This is the blade of the clockwise rotors (seen from the side it lifts toward) on a crop-spraying drone. Eight are used per aircraft, 160,000 a year. Datum: the pivot axis, at the root's mid-height.

- The pivot is 52.5 mm from the rotor's shaft. The tip must stay within 740 mm of the pivot.
- The root turns on a 17 mm bush between two washers that stand 12.2 mm apart. A rubber ring, 32 mm outside, 3 mm wall and 3.4 mm high, must sit in one face and take up the play.
- It encloses a metal root plate 4.76 mm thick: a 37 mm eye, then a tang 28 mm wide to 64.5 mm out, with four slots 5 × 13 mm.
- It also encloses a core strip of glass-filled nylon along the mean line, from 66 to 520 mm.
- Pull is 4.3 kN in hover and 8.6 kN at full thrust; lift is 215 N.
- It folds 90° each way by hand, and works wet.

The pull has to get from a long aerofoil into a short metal plate, so I mould the blade round both inserts. Glass-filled nylon is the core's own material, so the two fuse. It also fills the plate's four slots, where it bears at 8,600 / (4 × 13 × 4.76) = 35 MPa.

The root is a 40 mm round, 12 mm thick, which leaves 0.2 mm of play. A groove 2.6 mm deep lets the rubber ring stand proud and take that up. The neck is 34 mm wide.

From there the section turns into a cambered aerofoil. It is widest near 180 mm, with a 104 mm chord at 17° pitch, and tapers to 35 mm at 6° at the tip, where the air is fastest. The core takes the middle of the thick part, so the skin on each side stays under 5 mm and cools without voids. The trailing edge is 1 mm, so that it fills. Strength when damp needs a whirl test.

The part in FreeCAD (millimetres):

```python
"""Left-hand blade."""

import math

import FreeCAD as App
import Part
from FreeCAD import Vector

DRAFT = 1.5


def sin(a):
    return math.sin(math.radians(a))


def cos(a):
    return math.cos(math.radians(a))


def tan(a):
    return math.tan(math.radians(a))


ROTOR_D = 1575
PIVOTS = 105
ROOT_T = 12
ROOT_R = 20
NECK = 17
BUSH_D = 17
GROOVE_FLOOR = -3.4
BLADE_L = (ROTOR_D - PIVOTS) // 2
BLADE = [(6, NECK, -NECK, 12, 0, 0, 0), (28, NECK, -NECK, 12, 0, 0, 0), (52, 18, -18, 12.4, 1, 0.3, 0.3), (82, 24, -27, 13, 9, 4, 2), (116, 34, -52, 12.5, 16, 11, 3), (160, 37, -62, 11.2, 17, 13, 3.5),
         (230, 36, -62, 9.6, 15, 12, 3.5), (320, 33, -56, 8, 12, 9, 3), (430, 28, -47, 6.6, 9.5, 4, 2.5), (540, 23, -38, 5.2, 8, 1, 2), (650, 17, -31, 3.7, 7, -2, 1.4), (BLADE_L - 1, 10, -25, 2.4, 6, -4, 0.8)]
PLATE_T, PLATE_EYE, PLATE_W, PLATE_END = 4.76, 37, 28, 64.5  # a metal plate in the root takes the blade's pull to the bush: 4.3 kN in laden hover, 8.6 kN at full thrust
KEY_W, KEY_L, KEYS = 5, 13, [18 + 12.2 * k for k in range(4)]  # slots that the nylon fills
CORE_START, CORE_END, CORE_SHARE, CORE_PIPS = PLATE_END + 1.5, 520, 0.3, range(100, 501, 100)  # the blade is moulded in two shots, so that its thick part has no voids


def outline(points):
    """A face from rounded corners (u, v, radius)."""
    arcs, ends = [], []
    for before, here, after in zip([points[-1], *points[:-1]], points, [*points[1:], points[0]]):
        p, r = Vector(here[0], here[1], 0), here[2]
        a = (Vector(before[0], before[1], 0) - p).normalize()
        b = (Vector(after[0], after[1], 0) - p).normalize()
        half = math.degrees(a.getAngle(b)) / 2
        ends.append((p + a * (r / tan(half)), p + b * (r / tan(half))))
        middle = p + (a + b).normalize() * (r / sin(half) - r)
        arcs.append(Part.Arc(ends[-1][0], middle, ends[-1][1]).toShape())
    edges = []
    for arc, a, b in zip(arcs, ends, [*ends[1:], ends[0]]):
        edges += [arc, Part.LineSegment(a[1], b[0]).toShape()]
    return Part.Face(Part.Wire(edges))


def lathe(profile):
    """Revolves a profile of (radius, height) corners about the z axis."""
    points = [Vector(r, 0, z) for r, z in profile]
    face = Part.Face(Part.makePolygon(points + points[:1]))
    return face.revolve(Vector(0, 0, 0), Vector(0, 0, 1), 360)


def cone(at, along, d, length, draft):
    """A round pin that narrows by the draft."""
    return Part.makeCone(d / 2, d / 2 - length * tan(draft), length, at, along)


def blade_row(station):
    """The section at a station, on smooth curves through the listed ones."""
    k = max(0, min(len(BLADE) - 2, sum(row[0] <= station for row in BLADE) - 1))
    before, a, b, after = BLADE[max(k - 1, 0)], BLADE[k], BLADE[k + 1], BLADE[min(k + 2, len(BLADE) - 1)]
    span = b[0] - a[0]
    t = max(0, (station - a[0]) / span)
    slopes = [[(q - p) / (end[0] - start[0]) * span * (k > 0) * (start is not BLADE[0]) for p, q in zip(start, end)] for start, end in ((before, b), (a, after))]
    values = [q + n * (t - 1) if t > 1 else p + (q - p) * t * t * (3 - 2 * t) + m * t * (1 - t) ** 2 - n * t * t * (1 - t) for p, q, m, n in zip(a, b, *slopes)]
    return (station, *values[1:])


def mean_line(row, f):
    """The point of a blade section's mean line at the share f of its chord."""
    station, lead, trail, thick, pitch, rise, camber = row
    chord = lead - trail
    return Vector(station, lead - f * chord, rise - f * chord * tan(pitch) + 4 * camber * f * (1 - f))


def half_depth(row, f):
    """A cambered section with a 1 mm trailing edge; toward the root it fills out to the flat neck."""
    full = max(0, 1 - row[4] / 7)
    return row[3] * (1.28 * f ** 0.5 * (1 - f) * (1 - full) + 0.44 * (4 * f * (1 - f)) ** 0.35 * full) + 0.5 * f


def aerofoil(row, core):
    """The blade's section, or its core's, which stops short of both edges."""
    first, last = (3 / (row[1] - row[2]), 1 - 1.7 / row[3]) if core else (0, 1)
    points = []
    for a in range(-180, 181, 20):
        f = first + (last - first) * (1 - cos(a)) / 2
        depth = max(CORE_SHARE * half_depth(row, f), 0.7) * (a != 0) if core else half_depth(row, f)
        points.append(mean_line(row, f) + Vector(0, 0, math.copysign(depth, a)))
    skin = Part.BSplineCurve()
    skin.interpolate(Points=points, Parameters=[float(k) for k in range(len(points))])
    return Part.Wire([skin.toShape(), Part.LineSegment(points[-1], points[0]).toShape()])


def blade_loft(start, end, sections, core=False):
    wires = [aerofoil(blade_row(start + (end - start) * (k / sections) ** 1.3), core) for k in range(sections + 1)]
    return Part.makeLoft(wires, True, False, False, 8)


def blade_body():
    """Both shots together. It turns anticlockwise seen from +z, and lifts toward +z."""
    h = ROOT_T / 2
    rim = ROOT_R - h * tan(DRAFT)
    root = lathe([(0, -h), (rim, -h), (ROOT_R, 0), (rim, h), (0, h)])
    body = root.fuse(blade_loft(BLADE[0][0], BLADE[-1][0], 26)).removeSplitter()
    body = body.cut(Part.makeBox(1.15, 10, 2 * ROOT_T, Vector(-ROOT_R - 1, -5, -ROOT_T)))
    body = body.cut(lathe([(12.2, -h), (16.6, -h), (16.4, GROOVE_FLOOR), (12.4, GROOVE_FLOOR)]))
    return body.cut(Part.makeCylinder(BUSH_D / 2, ROOT_T, Vector(0, 0, -h)))


def plate_outline():
    r, w, shoulder = PLATE_EYE / 2, PLATE_W / 2, 32
    x = r * tan(shoulder / 2)
    half = [(-r, r, r - 0.1), (x, r, r - 0.1), (x + (r - w) / tan(shoulder), w, 10), (PLATE_END, w, 4)]
    return outline(half + [(x, -y, radius) for x, y, radius in half[::-1]])


def key_slot(x):
    r, h, z = KEY_W / 2, (KEY_L - KEY_W) / 2, -PLATE_T
    a, b, c, d = Vector(x + r, -h, z), Vector(x + r, h, z), Vector(x - r, h, z), Vector(x - r, -h, z)
    edges = [
        Part.LineSegment(a, b),
        Part.Arc(b, Vector(x, h + r, z), c),
        Part.LineSegment(c, d),
        Part.Arc(d, Vector(x, -h - r, z), a),
    ]
    return Part.Face(Part.Wire([e.toShape() for e in edges])).extrude(Vector(0, 0, 2 * PLATE_T))


def make_root_plate():
    """The blade's eye, with a slotted tang that is keyed in the neck."""
    plate = plate_outline().translated(Vector(0, 0, -PLATE_T / 2)).extrude(Vector(0, 0, PLATE_T))
    for x in KEYS:
        plate = plate.cut(key_slot(x))
    return plate.cut(Part.makeCylinder(BUSH_D / 2, 2 * PLATE_T, Vector(0, 0, -PLATE_T)))


def core_body():
    """A strip, with pips that hold it in the middle of the second mould."""
    strip = blade_loft(CORE_START, CORE_END, 20, True)
    pips = [cone(mean_line(blade_row(station), f), Vector(0, 0, s), 4, 9, 3) for station in CORE_PIPS for f in (0.2, 0.55) for s in (1, -1)]
    return strip.multiFuse(pips).removeSplitter()


def make_blade():
    """The second shot, which fuses to its core and closes round the root plate."""
    return blade_body().cut(core_body()).cut(make_root_plate())


def make_blade_left():
    return make_blade().mirror(Vector(0, 0, 0), Vector(0, 1, 0))


result = make_blade_left()
Part.show(result)
```
